- Adds a shaft end to a hollow-shaft servomotor, to carry a belt pulley.
- Datum: the motor's flange face; outward is positive.
- The motor's shaft has a 19 mm bore from −34 to +2 mm, with a keyway for a 6 × 6 × 28 mm key.
- Pulley: aluminium, bored 21.98 mm for a 22 mm seat, 23 mm wide, with a 6 × 6 × 20 mm key. It sits from 16 to 39 mm on one motor and from 42 to 65 mm on the other. The same part must serve both; a 26 mm spacer is available.
- The case wall is at +78 mm.
- Belt pull: about 800 N, at 53.7 mm in the outer position. 24 Nm peak, 3,000 rpm.
- No play is allowed in either joint.
- Needed: 1,200 a year, two per robot.

One stub for both motors means one seat long enough for either pulley position. The 22 mm seat runs from 16 to 65 mm and has two keyseats, centred at 27.5 and 53.5 mm. In the outer position the spacer fills the gap.

Bending is worst at the mouth of the motor's bore: 800 N × 51.7 mm on a 19 mm round gives about 61 MPa. The shank's keyseat ends 4 mm further in, so this section is solid. Alloy steel 42CrMo4 leaves ample margin for reversing loads.

A 26 mm collar from 2 to 16 mm butts on the motor's shaft end and gives the pulley its shoulder. It is the bright bar's own surface, so only the two ends are turned.

The shank is 19.02 mm and grips the bore without play. Dry ice would shrink it by only about 0.02 mm, which leaves no room. Liquid nitrogen shrinks it by about 0.037 mm, and it then goes in without force on the motor's bearings.

The pulley's seat is 22.008 mm, 0.028 mm over the pulley's bore, so the joint stays tight when the aluminium warms in use. At 120 °C the bore opens by about 0.05 mm, and the pulley slides on.

The part in build123d (millimetres):

```python
"""Motor stub."""

import math
from collections import namedtuple
from build123d import *

STOCK = 4
LEAD = 0.5  # chamfer on turned edges where no size is given; this part's are 0.3
GRIP = 0.02
RING_GRIP = 0.008
KeySize = namedtuple("KeySize", "w h depth length")
WHEEL_KEY = KeySize(6, 6, 3.5, 20)
SHAFT_KEY = KeySize(6, 6, 3.5, 28)


def top(z, x=0, y=0):
    return Plane((x, y, z), (1, 0, 0), (0, 0, 1))


def front(x, y=0, z=0):
    return Plane((x, y, z), (0, 1, 0), (1, 0, 0))


def rectangle(u0, u1, v0, v1, r=0):
    return [(u0, v0, r), (u1, v0, r), (u1, v1, r), (u0, v1, r)]


def rounded(corners, inset=0):
    """Corners (u, v, radius), anticlockwise and moved in by inset: for each, where its arc begins, passes and ends."""
    if sum(a[0] * b[1] - b[0] * a[1] for a, b in zip(corners, corners[1:] + corners[:1])) < 0:
        corners = corners[::-1]
    arcs = []
    for k, (u, v, r) in enumerate(corners):
        at = Vector(u, v)
        come, go = (at - Vector(corners[k - 1][:2])).normalized(), (Vector(corners[(k + 1) % len(corners)][:2]) - at).normalized()
        turn = math.atan2(come.cross(go).Z, come.dot(go))
        inward = Vector(-come.Y - go.Y, come.X + go.X).normalized()
        at += inward * (inset / math.cos(turn / 2))
        r = max(r - math.copysign(1, turn) * inset, 1) if r else 0
        leg, rise = r * abs(math.tan(turn / 2)), math.copysign(r / math.cos(turn / 2) - r, turn)
        arcs.append((at - come * leg, at + inward * rise, at + go * leg))
    return arcs


def outline(corners, inset=0):
    arcs, edges = rounded(corners, inset), []
    for (begin, middle, end), following in zip(arcs, arcs[1:] + arcs[:1]):
        if (end - begin).length > 1e-6:
            edges.append(Edge.make_three_point_arc(begin, middle, end))
        if (following[0] - end).length > 1e-6:
            edges.append(Edge.make_line(end, following[0]))
    return Wire(edges)


def sketch(corners, plane=Plane.XY, inset=0):
    return plane * Face(outline(corners, inset))


def chamfered(profile, size=LEAD):
    """A half section (r, z), anticlockwise, with its square outside corners broken."""
    points = []
    for k, (r, z) in enumerate(profile):
        at = Vector(r, z)
        come, go = at - Vector(profile[k - 1]), Vector(profile[(k + 1) % len(profile)]) - at
        if r and come.normalized().cross(go.normalized()).Z > 0.99 and min(come.length, go.length) > 2 * size:
            points += [at - come.normalized() * size, at + go.normalized() * size]
        else:
            points.append(at)
    return [(round(p.X, 3), round(p.Y, 3)) for p in points]


def steps(*rows, bore=()):
    """The half section of a stepped round piece. Rows and bore: z, diameter, z, diameter, ... z, rising."""
    def line(row):
        return [(row[k] / 2, row[k + n]) for k in range(1, len(row), 2) for n in (-1, 1)]
    points = line(rows) + line(bore or (rows[0], 0, rows[-1]))[::-1]
    lone = [p for k, p in enumerate(points) if p != points[k - 1]]
    return [p for k, p in enumerate(lone) if p[0] or lone[k - 1][0] or lone[(k + 1) % len(lone)][0]]


def half_section(profile):
    """A sketch in the XZ plane, to revolve about Z; a third number rounds a corner."""
    return sketch([(*p, 0)[:3] for p in profile], Plane.XZ)


def spun(plane, profile):
    return plane * Solid.revolve(half_section(profile), 360, Axis.Z)


def prism(plane, corners, low, high, inset=0):
    return Solid.extrude(sketch(corners, plane.offset(low), inset), plane.z_dir * (high - low))


def rod(plane, d, low, high):
    return Solid.make_cylinder(d / 2, high - low, plane.offset(low))


Seat = namedtuple("Seat", "plane d depth raw lead over island", defaults=(0, 0, 0, STOCK + 3, 0))  # a round face, recess or bore; raw: the opening that is there before
Flat = namedtuple("Flat", "plane w h over free corner rim", defaults=(STOCK + 3, True, 10, 0))  # a milled face; free: open on all sides; rim: it has metal only so far in from its edge
Keyseat = namedtuple("Keyseat", "d z key")
Contour = namedtuple("Contour", "plane corners depth d")  # what is left standing of a round boss, d across, down to that depth
Groove = namedtuple("Groove", "plane d floor depth width")  # in a bore d across, that deep under the face


def core_drill(holes):
    """Diameter and depth of the hole that is drilled first."""
    if holes.thread:
        return round(round((holes.d - holes.pitch) * 10 + 0.01) / 10, 2), holes.depth + (0 if holes.through else 2.5 * holes.pitch)
    return (holes.d - 0.3, holes.depth + (0 if holes.through else 1)) if holes.ream else (holes.d, holes.depth)


def cutters(feature):
    """The solids that a feature takes away."""
    if isinstance(feature, Seat):
        plane, d, depth, _, lead, over, island = feature
        mouth = [(d / 2, -lead), (d / 2 + lead, 0), (d / 2 + lead, 0.01), (d / 2, 0.01)] if lead else []
        return [spun(plane, [(island / 2, -depth), (d / 2, -depth), *mouth, (d / 2, over), (island / 2, over)])]
    if isinstance(feature, Flat):
        return [prism(feature.plane, rectangle(-feature.w / 2, feature.w / 2, -feature.h / 2, feature.h / 2, 0 if feature.free else feature.corner), 0, feature.over)]
    if isinstance(feature, Contour):
        return [rod(feature.plane, feature.d, -feature.depth, 1).cut(prism(feature.plane, feature.corners, -feature.depth - 1, 2))]
    if isinstance(feature, Groove):
        return [feature.plane * groove(feature.d, feature.floor, -feature.depth - feature.width / 2, feature.width)]
    if isinstance(feature, Keyseat):
        w, h, depth, length = feature.key
        return [prism(front(feature.d / 2 - depth, z=feature.z), rectangle(-w / 2, w / 2, -length / 2, length / 2, w / 2), 0, h)]
    pilot, deep = core_drill(feature)
    r, depth = feature.d / 2, feature.depth + (0.5 if feature.through else 0)
    tip = [(0, -deep), (pilot / 2, -deep), (pilot / 2, -depth)] if deep > depth else [(0, -depth)]
    mouth = [(r, -feature.sink[1]), (feature.sink[0] / 2, -feature.sink[1]), (feature.sink[0] / 2, 3)] if feature.sink else [(r, 1)]
    if feature.cone:
        mouth = [(r, r - feature.cone / 2), (feature.cone / 2, 0), (feature.cone / 2, 1)]
    hole = spun(feature.plane, [*tip, (r, -depth), *mouth, (0, mouth[-1][1])])
    return [hole.moved(Location(feature.plane.from_local_coords(spot) - feature.plane.origin)) for spot in feature.spots]


def machine(features):
    """Cuts the features from the part that is being built; those that lie apart go in one cut."""
    batch, boxes = [], []
    for feature in features:
        tools = cutters(feature)
        rooms = [tool.bounding_box() for tool in tools]
        if any(a.overlaps(b) for a in rooms for b in boxes):
            add(batch, mode=Mode.SUBTRACT, clean=False)
            batch, boxes = [], []
        batch, boxes = batch + tools, boxes + rooms
    if batch:
        add(batch, mode=Mode.SUBTRACT, clean=False)


def groove(mouth, floor, middle, width):
    inner, outer = sorted((floor / 2, mouth / 2 + math.copysign(0.5 * (floor > mouth) + 2 * (floor < mouth), mouth - floor)))
    return spun(top(middle), [(inner, -width / 2), (outer, -width / 2), (outer, width / 2), (inner, width / 2)])


MOTOR_BORE_D = 19
MOTOR_SEAT_D = 22
MOTOR_STUB_D = 26
PULLEY_W = 23
MOTOR_PULLEY_ZS = (42, 16)  # of axes 4 and 5, from the motors' flanges
MOTOR_STUB = chamfered(steps(-32, MOTOR_BORE_D + GRIP, 2, MOTOR_STUB_D, MOTOR_PULLEY_ZS[1], MOTOR_SEAT_D + RING_GRIP, MOTOR_PULLEY_ZS[0] + PULLEY_W), 0.3)
MOTOR_STUB_KEYS = [Keyseat(MOTOR_BORE_D, -16, SHAFT_KEY), *[Keyseat(MOTOR_SEAT_D, z + PULLEY_W / 2, WHEEL_KEY) for z in MOTOR_PULLEY_ZS]]
profile = MOTOR_STUB
features = MOTOR_STUB_KEYS

with BuildPart() as piece:
    revolve(half_section(profile), Axis.Z)
    machine(features)

result = piece.part
```
